This is a folding blade for the upper, clockwise rotors of a spraying drone. Datum: the blade's pivot, which is parallel to the shaft and 36 mm from it.

- Pivot: a 10 mm shoulder screw. The blade's root fills 14 mm between two plastic washers 30 mm across, and swings 108 degrees each way.
- Tip 650 mm from the pivot; pitch 330 mm.
- Lift about 60 N in hover, doubled in a pull-up. Top speed 2,500 rpm, without flutter. The hub is sized for a pull of about 6.5 kN.
- The blade encloses a finished core of glass-filled nylon, to which it must bond over its whole surface. The core has an eye 27 mm across and 5.9 mm high, runs out to 465 mm, and is 5.7 mm thick near the root and 2.8 mm at 415 mm. It starts 3 mm behind the leading edge. A tail, 4.4 mm wide and 4.8 mm high, brings its gate out at the back of the blade's eye, 3 mm off the middle toward the leading edge. At 125, 255 and 415 mm, pointed fins above and below end 0.5 mm short of the blade's faces.
- Sun, rain, pesticide, 0 to 40 °C.
- 120,000 a year.

The core settles material and process: the blade is moulded over it in the same glass-filled nylon, PA6-GF30, so that the two fuse. The finished section is up to 13.6 mm thick, but this shot adds only about 4 mm on each side of the core. Behind the core and just past its end it is solid, and about 6 mm thick; sinks and voids are likeliest there. The cooling time is set near the root: over the core the 4 mm cool from outside only, as slowly as a wall of about 8 mm.

The chord grows to 92 mm at 185 mm from the pivot and falls to 21 mm at the tip, where the blade is 2.2 mm thick. Each section is thickest at a quarter of its chord. That keeps mass forward, against flutter, which still needs a whirl test.

With its core the blade weighs 0.33 kg, centred 275 mm from the shaft, and pulls 6.2 kN at 2,500 rpm. Just outside the eye, about 233 mm² carry this at 27 MPa. The eye is 34 mm across, with a 10.2 mm hole.

A flat, 1 mm deep on the back of the eye, takes the gate away from the lifting surface. The blade rises 2 degrees toward the tip.

The part in FreeCAD (millimetres):

```python
"""Upper blade CW."""

import math
import FreeCAD as App
import Part
from FreeCAD import Vector


def sin(degrees):
    return math.sin(math.radians(degrees))


def tan(degrees):
    return math.tan(math.radians(degrees))


BLADE_PIVOT = 36
EYE_D = 34
EYE_HIGH = 14
BLADE_PIN = 10
BLADE_CONE = 2
UPPER_PITCH, LOWER_PITCH = 330, 381
BLADE = [(9, 13, -13, 12.6), (35, 16, -18, 13.6), (75, 23, -35, 13), (125, 30, -54, 12), (185, 32, -60, 11), (255, 31, -57, 9.6),
         (335, 28, -49, 8.2), (415, 24, -40, 6.7), (495, 20, -32, 5.2), (565, 16, -26, 4), (620, 12, -21, 3), (650, 3, -18, 2.2)]
BLADE_CREST = 0.25  # share of the chord at which a section is thickest: this keeps mass forward, against flutter
GATE_LAND, GATE_Y, GATE_WIDE = 1, 3, 4  # a flat on the back of the eye takes the gates of both shots, side by side
SPAR_PITCH, SPAR_EYE, SPAR_LONG = (UPPER_PITCH + LOWER_PITCH) / 2, 27, 465  # the first shot of a blade
SPAR_SHARE, SPAR_NOSE, SPAR_PLAY = 0.42, 3, 0.5  # its share of the thickness, its distance from the leading edge, its play in the mould


def prism(points, along):
    """Extrudes a closed polygon."""
    return Part.Face(Part.makePolygon(points + points[:1])).extrude(along)


def double_cone(d, high, draft):
    """A round boss or hole of diameter d at z = 0; it narrows by draft toward both ends."""
    lower, upper = [
        Part.makeCone(d / 2, d / 2 - high / 2 * tan(draft), high / 2, Vector(0, 0, 0), Vector(0, 0, up))
        .rotated(Vector(0, 0, 0), Vector(0, 0, 1), 90 + 90 * up)
        for up in (-1, 1)
    ]
    return lower.fuse(upper)


def camber_point(row, pitch, hand, share, side=0):
    """A point of a blade section, at a share of the chord behind the leading edge: on the camber line, or (side 1, -1) on the upper or lower face."""
    x, lead, trail, thick = row
    grown = min(1, (x - BLADE[0][0]) / 110)  # twist and camber grow out of the flat root
    y = lead + (trail - lead) * share
    rise = grown * (y * pitch / (2 * math.pi * max(x + BLADE_PIVOT, 160)) + 0.14 * (lead - trail) * share * (1 - share))
    half = math.sqrt(abs(share)) * ((thick / 2 / math.sqrt(BLADE_CREST) - 0.5) * (abs(1 - share) / (1 - BLADE_CREST)) ** 1.5 + 0.5)
    return Vector(x, hand * y, rise + (x - BLADE[0][0]) * tan(BLADE_CONE) + side * half)


def aerofoil(face_point):
    """A section from its leading edge (0) to a narrow land (1); face_point gives the points of its upper (1) and lower (-1) face."""
    knots = [k / 6 for k in range(7)]
    upper, lower = Part.BSplineCurve(), Part.BSplineCurve()
    for curve, side in ((upper, 1), (lower, -1)):
        curve.interpolate(Points=[face_point(t, side) for t in knots], Parameters=knots)
    land = Part.LineSegment(upper.EndPoint, lower.EndPoint)
    return Part.Wire([upper.toShape(), land.toShape(), lower.toShape()])


def blade_section(row, pitch, hand):
    return aerofoil(lambda t, side: camber_point(row, pitch, hand, t * t, side))


def spar_section(row, hand):
    """An oval on the camber line, as far back as the blade is thick."""
    _, lead, trail, thick = row
    first, last = SPAR_NOSE / (lead - trail), 0.35 + 0.027 * thick
    return aerofoil(lambda t, side: camber_point(row, SPAR_PITCH, hand, first + (last - first) * t * t) + Vector(0, 0, side * SPAR_SHARE * thick / 2 * sin(155 * t)))


def gate_land():
    x, high = GATE_LAND - EYE_D / 2, EYE_HIGH / 2
    deep = x + high * tan(0.6)
    profile = [(x - 4, -high), (deep, -high), (x, 0), (deep, high), (x - 4, high)]
    return prism([Vector(px, -8, pz) for px, pz in profile], Vector(0, 16, 0))


def blade_form(pitch, hand):
    """About its pivot, thrust along z. Hand 1 turns anticlockwise seen from above."""
    blade = Part.makeLoft([blade_section(row, pitch, hand) for row in BLADE], True, False, False, 8)
    blade = blade.fuse(double_cone(EYE_D, EYE_HIGH, 2))
    return blade.cut(gate_land()).cut(pivot_hole())


def spar_form(hand):
    # A blade is too thick for one shot, so it is moulded over a spar of the same nylon
    spar = Part.makeLoft([spar_section(row, hand) for row in BLADE], True, False, False, 8)
    spar = spar.common(Part.makeBox(SPAR_LONG, 200, 200, Vector(0, -100, -100)))
    spar = spar.fuse(double_cone(SPAR_EYE, SPAR_SHARE * EYE_HIGH, 2))

    # a tail brings its gate out to the back of the blade's eye
    long, high = EYE_D - SPAR_EYE, 2.4
    wide = (GATE_WIDE + 0.4) / 2
    slim = wide - high * tan(0.6)
    profile = [(-wide, 0), (-slim, -high), (slim, -high), (wide, 0), (slim, high), (-slim, high)]
    start = -SPAR_EYE / 2 - 1 - long / 2
    spar = spar.fuse(prism([Vector(start, hand * GATE_Y + y, z) for y, z in profile], Vector(long, 0, 0)))

    for row in BLADE[3:8:2]:  # pointed fins keep it off the walls of the blade's mould
        middle, top = (camber_point(row, SPAR_PITCH, hand, row[1] / (row[1] - row[2]), side) for side in (0, 1))
        high = top.z - middle.z - SPAR_PLAY
        profile = [(-5, 0), (-0.5, -high), (0.5, -high), (5, 0), (0.5, high), (-0.5, high)]
        spar = spar.fuse(prism([middle + Vector(x, -0.8, z) for x, z in profile], Vector(0, 1.6, 0)))
    return spar


def pivot_hole():
    return double_cone(BLADE_PIN + 0.2, EYE_HIGH, -0.5)


pitch = UPPER_PITCH
hand = -1

result = blade_form(pitch, hand).cut(spar_form(hand)).removeSplitter()
Part.show(result)
```
